The ankle of a walking robot hangs in a fork. A spar on the shin's outer side forms one leg of it; this piece is the other and ties the two together. Datum: ankle centre, x toward the spar, z up the shin.

- Spar: inner face at x = 36, 9 mm thick and at least 24 mm deep there, with four countersunk M4 holes at y = ±6, z = 87.5 and 98.5.
- Ankle pivot on the x axis: an 8 mm steel pin whose 24 mm cap seats at x = -43 with three M3 screws on a 16.4 mm circle.
- The ankle's bush collar ends at x = -35.9.
- Within 65 mm of the pivot axis, the space between the legs belongs to the moving foot.
- A drive above needs the room from z = 136 up.
- The shin covers need a firm block to clamp on.
- Load: 1,000 N upward on the pin at x = -33.
- One design for left and right; 300 a year.

Bolted to the spar at one end only, the piece is a bracket with its load about 69 mm from the joint. That makes 1,000 N × 0.069 m = 69 N·m. I mill leg and bridge from one block of 7075-T6, so that this joint is the only one.

The bridge spans z = 82 to 104, above the foot's swing and below the drive. Where it meets the spar it is 24 mm deep and 22 mm high, and the stress is 69,000 / (24 × 22² / 6) = 36 MPa. The two lower M4 screws take about 1.9 kN each.

From x = 8 to the leg the bridge is 32 mm deep. That wider block gives the covers faces to clamp on.

The leg fills the 7 mm between the pivot's cap and the bush collar, with 0.1 mm of play. It narrows from 32 mm to a 14 mm radius round the pin. The piece is symmetric from front to back, so it fits the other shin when turned round.

The part in FreeCAD (millimetres):

```python
"""Shin fork leg. The origin here is the knee's centre, so the ankle's lies at z = -278; the axes point as in the brief."""

import math
import FreeCAD as App
import Part
from FreeCAD import Vector

SHIN = 278
LEAD_IN = 0.4
PITCH = {2: 0.4, 2.5: 0.45, 3: 0.5, 4: 0.7, 5: 0.8}
X = Vector(1, 0, 0)


def polar(r, degrees, x=0, y=0):
    return x + r * math.cos(math.radians(degrees)), y + r * math.sin(math.radians(degrees))


def circle_of(count, d, start=0):
    return [polar(d / 2, start + k * 360 / count) for k in range(count)]


def belt(x, *circles):
    """The outline that a belt takes round circles (y, z, r), anticlockwise."""
    ways = [math.degrees(math.atan2(b[1] - a[1], b[0] - a[0]) - math.acos((a[2] - b[2]) / math.hypot(b[0] - a[0], b[1] - a[1])))
            for a, b in zip(circles, (*circles[1:], circles[0]))]
    runs = []
    for k, (y, z, r) in enumerate(circles):
        start, sweep = ways[k - 1], (ways[k] - ways[k - 1]) % 360
        runs.append([Vector(x, *polar(r, start + sweep * f, y, z)) for f in ((0, 0.5, 1) if r else (0,))])
    edges = []
    for run, after in zip(runs, (*runs[1:], runs[0])):
        if len(run) == 3:
            edges.append(Part.Arc(*run).toShape())
        edges.append(Part.LineSegment(run[-1], after[0]).toShape())
    return Part.Face(Part.Wire(edges))


def slab(x0, x1, y0, y1, z0, z1):
    return Part.makeBox(x1 - x0, y1 - y0, z1 - z0, Vector(x0, y0, z0))


def holes(points, d, x0, x1):
    return [Part.makeCylinder(d / 2, x1 - x0, Vector(x0, y, z), X) for y, z in points]


def bore(x, y, z, d, deep):
    """A fit that runs deep along +x, with a lead-in at its start."""
    lead_in = Part.makeCone(d / 2 + LEAD_IN, d / 2, LEAD_IN, Vector(x, y, z), X)
    return lead_in.fuse(Part.makeCylinder(d / 2, deep - LEAD_IN, Vector(x + LEAD_IN, y, z), X))


def tap(x, points, m, grip, length):
    """Tapped holes: two pitches past the screw's tip, and drilled two deeper."""
    depth = length - grip + 2 * PITCH[m]
    return holes(points, m, x - depth, x) + holes(points, m - PITCH[m], x - depth - 2 * PITCH[m], x)


LEG_X = 36
LEG = 7
TRUNNION = 8
PIVOT_CIRCLE = 16.4
FORK_END = 14

SPAR, FORK_HALF, BRIDGE, BRIDGE_STEP = 9, 12, (-196, -174), (8, 16)  # the step is what the covers clamp: its end, its half width
BRIDGE_SCREWS = [(y, z) for y in (-6, 6) for z in (BRIDGE[0] + 5.5, BRIDGE[1] - 5.5)]
# Hold a pivot's cap on the outer face of a leg.
PIVOT_SCREWS = [(y, z - SHIN) for z, y in circle_of(3, PIVOT_CIRCLE)]

leg = belt(-LEG_X - LEG, (0, -SHIN, FORK_END), (BRIDGE_STEP[1], BRIDGE[0], 0), (-BRIDGE_STEP[1], BRIDGE[0], 0)).extrude(X * LEG)
bridge = slab(-LEG_X, LEG_X, -FORK_HALF, FORK_HALF, *BRIDGE)
step = slab(-LEG_X - LEG, BRIDGE_STEP[0], -BRIDGE_STEP[1], BRIDGE_STEP[1], *BRIDGE)
part = leg.multiFuse([bridge, step]).removeSplitter()

part = part.cut(tap(LEG_X, BRIDGE_SCREWS, 4, SPAR, 16))
part = part.cut(bore(-LEG_X - LEG, 0, -SHIN, TRUNNION, LEG))
part = part.cut(holes(PIVOT_SCREWS, 3, -LEG_X - LEG, -LEG_X))

result = part.removeSplitter()
Part.show(result)
```
